Door frames are screwed to the cabinets beside them from inside the cabinet. This part sits in the frame's upright and receives one of those screws.

- The upright is a 1.5 mm steel channel, 57 mm wide inside and 33.5 mm deep. Its mouth lies against the cabinet's wall.
- Datum: the screw's axis, midway between the flanges, and the plane of the mouth.
- The screw is M5 and reaches 7.8 mm into the channel. Nothing can be held from behind.
- A magnet lock loads the frame with 1,800 N along the wall. It hangs 595 mm from one upright's screws and 195 mm from the other's, and 40 mm above the top ones, so take 1,550 N on the nearest screw.
- The thin flanges should not spread or close there.
- Painted with the frame. 3,200 a year.

At 3,200 a year I want a saw cut and one tapped hole, not a folded bracket. A 57 mm length of 25 × 25 × 5 mm angle iron fits exactly between the flanges and is welded to them.

One leg lies in the mouth, flush with the flange edges, and carries the M5 thread. Five millimetres of steel is one diameter of thread. If the joint slips until the screw bears, 1,550 N on 5 × 5 mm is 62 MPa.

The other leg stands 25 mm into the channel and ties the flanges together over most of their depth, which a flat plate would not do. The hole is 15 mm from the heel, in the middle of the free part of its leg, so the screw's end passes well clear of the upright leg.

CAD program (build123d, mm):

```python
"""Frame nut plate. A length of angle iron: one leg takes the frame's screw, the other braces the jamb's flanges."""

from build123d import *

STOUT = 1.5  # sheet of the door frame
FRAME_THREAD = 5
FRAME_D = 60
NUT_PLATE_L = 25
NUT_PLATE_W, NUT_PLATE_HEEL = FRAME_D - 2 * STOUT, (NUT_PLATE_L + FRAME_THREAD) / 2


def pierce(places, diameter, reach=5):
    """Holes through what lies within reach of each place, along its z."""
    with Locations(*places):
        Cylinder(diameter / 2, 2 * reach, mode=Mode.SUBTRACT)


with BuildPart() as plate:
    with Locations((-NUT_PLATE_HEEL, 0)):
        for length, height in ((NUT_PLATE_L, FRAME_THREAD), (FRAME_THREAD, NUT_PLATE_L)):
            Box(length, NUT_PLATE_W, height, align=(Align.MIN, Align.CENTER, Align.MIN))
    pierce([(0, 0)], FRAME_THREAD, FRAME_THREAD)

result = plate.part
```
